- Carries the torque of a micro servo out through a wall to a small gear.
- Measured along the axis from this piece's motor end, in mm:
  - motor spline, 4.8 across, 20 teeth, enters 2.8;
  - plain bearing hole, 4.9 across, from 4.6 to 12.4, with a recess 6.2 across and 0.8 deep at each end;
  - 16-tooth gear, pitch diameter 16, hub from 12.6 to 20.4, with a cross-shaped bore 4.62 over arms of 1.72. It must stop at 12.6.
- Between motor and bearing there is free room round the shaft.
- 100 rpm, dry, indoors. Stall: 0.16 N m, with 20 N on the gear's teeth.
- Two needed a year.

A spline at one end and a cross at the other would normally mean a servo horn joined to an axle. That joint would carry the full stall torque, so I print both in one piece of PA12. It stands upright in the printer, and each layer then draws the spline's teeth.

The motor end is a hub 7.0 mm across and 4.4 mm long. It leaves about 1.1 mm of wall round the spline and 0.2 mm to the bearing. A funnel at its mouth helps the spline in.

From there to 12.6 mm the shaft is round, 4.7 mm, with 0.2 mm of play in its hole. Stall gives 16 x 160 / (3.14 x 4.7³) = 8 MPa in shear. A cross of the same width would see about 20 MPa, and more in its corners. So the cross starts only where the gear's bore supports it, and the end of the round part is the gear's stop.

The model, in CadQuery:

```python
"""Drive shaft."""

import math
import cadquery as cq

M = 8.0  # stud pitch
PLAY = 0.2  # elements are this much under the grid
WIDE = M - PLAY
TIGHT = 0.08  # interference of studs, plain pins and cross bores, on the diameter, as stock elements have it; prints are fitted to them
HOLE_D = 4.9
AXLE_D, AXLE_ARM = HOLE_D - 0.2, 1.8  # 4.7 cross axle: the hole less the running clearance; and the width of its arms
FUNNEL = 0.6  # lead-in at the mouth of a printed bore
SIDE_Y = 2.5 * M
FACE_Y = SIDE_Y + M / 2
GEAR_Y = FACE_Y + M / 2
SPLINE_D, SPLINE_H, SPLINE_TEETH, SPLINE_DEPTH = 4.8, 3.0, 20, 0.25  # 9 g servo spline
HORN_D, HORN_L, SHAFT_L = 7.0, 4.4, 2 * M
HORN_Y = FACE_Y - M - PLAY / 2 - HORN_L
SHOULDER_Y = GEAR_Y - WIDE / 2


def polar(r, degrees):
    return (r * math.cos(math.radians(degrees)), r * math.sin(math.radians(degrees)))


def funnel(d):
    """The lead-in of a bore that begins at z = 0 and runs upward."""
    return (
        cq.Workplane("XZ")
        .polyline([(0, 0), (d / 2 + FUNNEL / 2, 0), (d / 2 - FUNNEL / 2, FUNNEL), (0, FUNNEL)])
        .close()
        .revolve(360, (0, 0), (0, 1))
    )


def spline_outline(d):
    return [polar(d / 2 - SPLINE_DEPTH * (k % 2), k * 180 / SPLINE_TEETH) for k in range(2 * SPLINE_TEETH)]


# round up to the shoulder, a cross axle with a lead-in beyond it
corners = (
    cq.Workplane("XY", origin=(0, 0, SHOULDER_Y - HORN_Y))
    .rarray(AXLE_D + AXLE_ARM, AXLE_D + AXLE_ARM, 2, 2)
    .rect(AXLE_D, AXLE_D)
    .extrude(SHAFT_L)
)
shaft = (
    cq.Workplane("XY")
    .circle(AXLE_D / 2)
    .extrude(HORN_L + SHAFT_L)
    .faces(">Z")
    .chamfer(0.5)
    .cut(corners)
)

spline = cq.Workplane("XY").polyline(spline_outline(SPLINE_D - TIGHT)).close().extrude(SPLINE_H)

result = (
    cq.Workplane("XY")
    .circle(HORN_D / 2)
    .extrude(HORN_L)
    .union(shaft)
    .cut(spline)
    .cut(funnel(SPLINE_D))
)
```
